Design the bracket that carries a 100-vial autosampler tray beside the inlets of a gas chromatograph, 3,000 a year. In mm from the tray's axis and the chromatograph's flat top (x right, y back), that top begins at x = 129.5, its inlets need 63 mm openings at (254.5, −13) and (254.5, 69), the injector's M4 post screws into a knurled 7.6 mm bush that is set hot at (267, −55) with its collar on z = 19, and M4 screws in 6 mm steel sleeves pull onto seats at z = 9: long ones at (198.5, −97), (191, 31.5), (192, 144.5), short ones at x = 280.5, y = −60, 24, 147.5. A 3 mm deck lies on top at z = 59.5 under the long screws' heads and is also held by five M3 screws, in inserts at (−140, ±40), (−20, 125), (110, −92) and (110, 125). The deck's pin at (−152, 0), the tray's peg at (125, 0) and the knobs' nuts at (140, ±101.5) need 10 mm holes under it. The tray's housing hangs through the deck within x −112 to 88, y ±71; the tray weighs 35 N, a hand may press 30 N on its edge at x = −166, all wiped with ethanol.

Only the right-hand end can be screwed down, so the bracket is a cantilever. Two beams, 38 mm deep, run under the top plate and stand on feet at x = 135 to 141, just inside the flat top's edge. At x = 99, where they start to deepen, the moment is 30 × 265 + 35 × 99 = 11.4 N m. Each beam has 2.2 × 38² / 6 = 530 mm³, which gives about 11 MPa if both share it and 22 MPa if one takes it all.

PBT-GF30 is stiff, creeps little and stands ethanol. Injection moulding forms beams, bosses and 3 mm walls in one piece.

Round the inlets the floor is sunk to z = 19, level with the seat of the post's bush. A sloping wall leads up from it, and a rib between the inlets ties that wall to the middle long screw's boss. The sleeves run the full height under the screws, so steel takes the clamping force and the plastic does not creep. A 214 × 146 mm window clears the housing.

The model, in CadQuery:

```python
"""Bracket."""

from math import cos, radians, sin, tan
import cadquery as cq

DRAFT = 0.6
WALL = 3
DECK_Z, DECK_T = 62.5, 3
BRACKET_TOP = DECK_Z - DECK_T
BRACKET_R, FRONT_Y, BACK_Y, END_X, FLOOR_Z = 167, -122.5, 160, 291.5, 19
INLET_WELL = [(148, -46), (221.5, -119.5), (310, -119.5), (310, 157), (204, 157), (148, 99)]
SKIRT_EDGE = [(-200, 43), (90, 43), (141, 13), (141.5, 3), (330, 3)]
BEAM_EDGE = [(-107, 58), (-106, 27), (-89, 20), (99, 20), (135, 0), (141, 0), (141.5, 3), (183, 3), (184, 10), (212, 10), (213, 58)]
BEAM_Y, RIB_Y = (-110, 148), 31.5
INLETS, INLET_D = [(254.5, -13), (254.5, 69)], 63
TALL_BOSSES = [(198.5, -97), (191, RIB_Y), (192, 144.5)]
LOW_BOSSES = [(280.5, -60), (280.5, 24), (280.5, 147.5)]
POST_HOLES = [(267, -55), (267, 134.5)]
SMALL_HOLES = [(254.5, -60), (254.5, 143)]
DIMPLE_AT = (190, -2)
SLEEVE_D = 6
SLEEVE_Z = 9
LOW_SLEEVE_TOP = 17
WINDOW = (-120, 94, -73, 73)  # takes the tray's bottom cover
DECK_SCREWS = [(-140, -40), (-140, 40), (-20, 125), (110, -92), (110, 125)]
PIN_AT, PEG_AT = (-152, 0), (125, 0)  # they locate the tray
KNOBS = [(140, -101.5), (140, 101.5)]


def rectangle(x0, x1, y0, y1, radius=0, grow=0):
    """A rectangle, grown all round and with rounded corners."""
    x0, x1, y0, y1 = x0 - grow, x1 + grow, y0 - grow, y1 + grow
    sketch = cq.Sketch().polygon([(x0, y0), (x1, y0), (x1, y1), (x0, y1), (x0, y0)])
    if radius:
        sketch = sketch.reset().vertices().fillet(radius).reset()
    return sketch


def pad(sketch, z0, z1, angle=DRAFT):
    """Extrudes a sketch from z0 to z1; its sides lean in by the draft angle."""
    return cq.Workplane("XY", origin=(0, 0, z0)).placeSketch(sketch).extrude(z1 - z0, taper=angle)


def boss(places, d, z0, z1, angle=DRAFT):
    """Round bosses or cored holes, d across at z1 and wider by their draft at z0."""
    root = d / 2 + abs(z1 - z0) * tan(radians(angle))
    solid = turned([(0, z0), (root, z0), (d / 2, z1), (0, z1)]).val()
    return cq.Workplane("XY").pushPoints(places).eachpoint(lambda place: solid.moved(place))


def turned(points):
    """Revolves a profile of (radius, height) about Z."""
    return cq.Workplane("XZ").polyline(points).close().revolve(360, (0, 0, 0), (0, 1, 0))


def across(points, width):
    """Extrudes a profile of (x, z) to both sides along Y."""
    return cq.Workplane("XZ", origin=(0, width / 2, 0)).polyline(points).close().extrude(width)


def half_space(origin, x_dir, normal, offset=0):
    """A block large enough to keep all that lies on the normal's side of a plane."""
    plane = cq.Plane(origin=origin, xDir=x_dir, normal=normal)
    return cq.Workplane(plane).workplane(offset=offset).rect(1000, 1000).extrude(1000)


def bracket_block(grow, top):
    """The bracket's plan, round at one end, drafted from z = 0 up to its top."""
    r = BRACKET_R + grow
    return (
        turned([(0, 0), (r, 0), (r - top * tan(radians(DRAFT)), top), (0, top)])
        .union(pad(rectangle(0, 400, -200, 200), 0, top, 0))
        .intersect(pad(rectangle(-200, END_X + grow, FRONT_Y - grow, BACK_Y + grow), 0, top))
    )


def inlet_well(grow):
    """The sunken room over the inlets, with its sloping wall on the tray's side."""
    plan = cq.Workplane("XY", origin=(0, 0, BRACKET_TOP)).polyline(INLET_WELL).close()
    if grow:
        plan = plan.offset2D(grow, "intersection")
    well = plan.extrude(FLOOR_Z - grow - BRACKET_TOP, taper=DRAFT)
    slope = (cos(radians(29)), 0, sin(radians(29)))
    return well.intersect(half_space((148.5, 0, BRACKET_TOP), (0, 1, 0), slope, -grow))


beam = pad(rectangle(-110, 220, -1.3, 1.3), BRACKET_TOP, 0).intersect(across(BEAM_EDGE, 10))

envelope = bracket_block(0.6, BRACKET_TOP)
bracket = (
    envelope
    .cut(bracket_block(0.6 - WALL, BRACKET_TOP - WALL))
    .union(inlet_well(WALL))
    .cut(across([*SKIRT_EDGE, (330, -5), (-200, -5)], 400))
)
for y in BEAM_Y:
    bracket = bracket.union(beam.translate((0, y, 0)))
for x in (-60, 30):  # cross ribs
    bracket = bracket.union(pad(rectangle(x - 1, x + 1, *BEAM_Y), BRACKET_TOP - 1, 44))
bracket = (
    bracket
    .union(pad(rectangle(*WINDOW, 12, 2.5), BRACKET_TOP - 1, 44))
    .cut(pad(rectangle(*WINDOW, 10), 43, BRACKET_TOP))
    .union(boss(TALL_BOSSES, 12.5, BRACKET_TOP - 1, SLEEVE_Z))
    .intersect(envelope)
    .cut(inlet_well(0))
)
for y in (FRONT_Y + 1.3, BACK_Y - 1.3):  # lips that stand on the chromatograph
    bracket = bracket.union(pad(rectangle(194, END_X - 0.5, y - 0.9, y + 0.9), 3, 0))

rib = (
    pad(rectangle(140, END_X, -1.8, 1.8), FLOOR_Z - 1, BRACKET_TOP)
    .intersect(across([(147, BRACKET_TOP), (170, FLOOR_Z - 1), (300, FLOOR_Z - 1), (300, 32), (252.5, 32), (203, BRACKET_TOP)], 10))
    .union(pad(rectangle(267, 270, -6, 6), FLOOR_Z - 1, 32, 2))
)
bracket = bracket.union(rib.translate((0, RIB_Y, 0)))

# over the inlet's gas lines
hood = pad(rectangle(197, 221.5, 150, 158), FLOOR_Z - 1, BRACKET_TOP).intersect(
    half_space((0, 150, 49), (1, 0, 0), (0, 3, -2))
)
bracket = bracket.union(hood).cut(pad(rectangle(202, 218.5, 153, 157), FLOOR_Z - WALL, 49))

bracket = (
    bracket
    .union(boss(TALL_BOSSES, 10, FLOOR_Z - 1, BRACKET_TOP, 1.3))
    .cut(boss(TALL_BOSSES, SLEEVE_D + 0.15, SLEEVE_Z, BRACKET_TOP - 12))
    .union(boss(LOW_BOSSES + POST_HOLES, 12.5, FLOOR_Z - 1, SLEEVE_Z))
    .cut(boss(TALL_BOSSES + LOW_BOSSES, SLEEVE_D + 0.15, SLEEVE_Z, BRACKET_TOP, 0))
    .cut(boss(LOW_BOSSES, 9, FLOOR_Z, LOW_SLEEVE_TOP, 20))
    .cut(boss(POST_HOLES, 7.5, SLEEVE_Z, FLOOR_Z, 0))
    .cut(boss([DIMPLE_AT], 9.5, FLOOR_Z, FLOOR_Z - 0.6, 20))
    .cut(boss(SMALL_HOLES, 4, FLOOR_Z, FLOOR_Z - WALL, 0))
)

for (x, y), angle in zip(INLETS, (120, 38)):
    floor = cq.Workplane("XY", origin=(x, y, FLOOR_Z))
    # keys for the inlet's cup
    keys = floor.polarArray(INLET_D / 2 + 1, angle - 6, 12, 2).circle(2.5).extrude(-WALL)
    opening = (
        floor.circle(INLET_D / 2).extrude(-WALL)
        .union(floor.polyline([(-38, 3.5), (-38, -3.5), (-28, -8), (-28, 8)]).close().extrude(-WALL, combine=False))
        .union(floor.pushPoints([(-50, 0)]).slot2D(52, 7).extrude(-WALL, combine=False))
        .cut(keys)
    )
    bracket = bracket.cut(opening)

bracket = (
    bracket
    .union(boss(DECK_SCREWS, 8, BRACKET_TOP - 1, BRACKET_TOP - 10))
    .cut(boss(DECK_SCREWS, 4, BRACKET_TOP, BRACKET_TOP - 8, 0))
    .cut(boss(KNOBS + [PEG_AT, PIN_AT], 10, BRACKET_TOP, BRACKET_TOP - WALL, 0))
)

result = bracket
```
